This part bolts a small caster's swivel head under a cart and carries the head's main ball row. Measured from its mounting face and the swivel axis: the cart's pad is 120 × 90 mm with M8 nuts on 80 × 60 mm centres, the long pitch varying by ±2 mm; 26 balls of 6 mm run on a 51 mm circle, their centres 5.5 mm below the face. A kingpin with a 10 mm hexagonal neck passes through the middle. Its head, 25 mm across and 3.2 mm high, must stay below the face, and an 18 mm ring is clamped against the underside, 6 mm below the face. A rubber lip wipes the underside at 32 to 33 mm radius. The balls push up with at least 850 N, mostly on one side, and the hexagon may be twisted with 17 N m. Floors are mopped; 200,000 are needed a year.

Balls need a hard track and the cart needs a flat flange, so one sheet does both: 2.5 mm DC01, blanked, pressed, pierced, carbonitrided 0.4 mm deep, then zinc plated and baked. The soft steel takes the dish; the case takes the balls.

The dish is 3.5 mm deep, which sinks the 3.2 mm kingpin head 0.3 mm below the face and puts the underside at 6 mm. Its wall slopes at 30°, and the bend at its shoulder is the ball track, with a 3.2 mm radius for the ball's 3 mm. The balls touch where that bend runs into the flat underside, and the slope keeps them from moving inward. Outside the track the sheet stays flat for the lip.

The plate is 105 × 80 mm. Its four slots are 9 mm wide and let each bolt move about 1.46 mm either way along the plate, where the varying pitch needs 1 mm. The hexagonal hole has 0.15 mm of play.

The model, in CadQuery:

```python
"""Top plate. The swivel axis is z; z = 0 is the floor, and the mounting face is at z = HEIGHT, facing up."""

from math import cos, radians, sin, tan
import cadquery as cq

HEIGHT = 110
PLATE_L, PLATE_W, PLATE_T, PLATE_R = 105, 80, 2.5, 5
BOLT_PATTERN, SLOT_W, SLOT_TRAVEL, SLOT_ANGLE = (80, 60), 9, 4, 20
DISH_DEPTH, DISH_ANGLE, DISH_R = 3.5, 30, 4
UPPER_BALL = 6
UPPER_TRACK = 25.5
GROOVE_EASE = 0.2
PIN_AF = 10
PIN_PLAY = 0.15


def plate_section(reach):
    """The shoulder of the dish is the upper ball track."""
    track_r = UPPER_BALL / 2 + GROOVE_EASE
    bend = tan(radians(DISH_ANGLE / 2))
    rim = UPPER_TRACK - (track_r + PLATE_T / 2) * bend
    floor = rim - DISH_DEPTH / tan(radians(DISH_ANGLE))
    dish_x = floor - (DISH_R + PLATE_T / 2) * bend  # centre of the bend at the dish floor
    dish_top = HEIGHT - DISH_DEPTH
    s, c = sin(radians(DISH_ANGLE)), cos(radians(DISH_ANGLE))

    def dish_end(r):
        return (dish_x + r * s, dish_top + DISH_R - r * c)

    def track_end(r):
        return (UPPER_TRACK - r * s, HEIGHT - PLATE_T - track_r + r * c)

    return (
        cq.Workplane("XZ")
        .moveTo(0, dish_top)
        .lineTo(dish_x, dish_top)
        .tangentArcPoint(dish_end(DISH_R), relative=False)
        .lineTo(*track_end(track_r + PLATE_T))
        .tangentArcPoint((UPPER_TRACK, HEIGHT), relative=False)
        .lineTo(reach, HEIGHT)
        .lineTo(reach, HEIGHT - PLATE_T)
        .lineTo(UPPER_TRACK, HEIGHT - PLATE_T)
        .tangentArcPoint(track_end(track_r), relative=False)
        .lineTo(*dish_end(DISH_R + PLATE_T))
        .tangentArcPoint((dish_x, dish_top - PLATE_T), relative=False)
        .lineTo(0, dish_top - PLATE_T)
        .close()
    )


def plate_slots(side):
    """The two bolt slots on one diagonal of the pattern."""
    x, y = BOLT_PATTERN[0] / 2, side * BOLT_PATTERN[1] / 2
    return (
        cq.Workplane("XY")
        .pushPoints([(x, y), (-x, -y)])
        .slot2D(SLOT_TRAVEL + SLOT_W, SLOT_W, side * SLOT_ANGLE)
        .extrude(HEIGHT + 1)
    )


def key_hole():
    across_corners = (PIN_AF + PIN_PLAY) / cos(radians(30))
    return cq.Workplane("XY").polygon(6, across_corners).extrude(HEIGHT + 1)


outline = (
    cq.Workplane("XY")
    .rect(PLATE_L, PLATE_W)
    .extrude(HEIGHT + 1)
    .edges("|Z")
    .fillet(PLATE_R)
)

plate = (
    plate_section(PLATE_L)
    .revolve(360, (0, 0, 0), (0, 1, 0))
    .intersect(outline)
    .cut(key_hole())
    .cut(plate_slots(1))
    .cut(plate_slots(-1))
)

result = plate
```
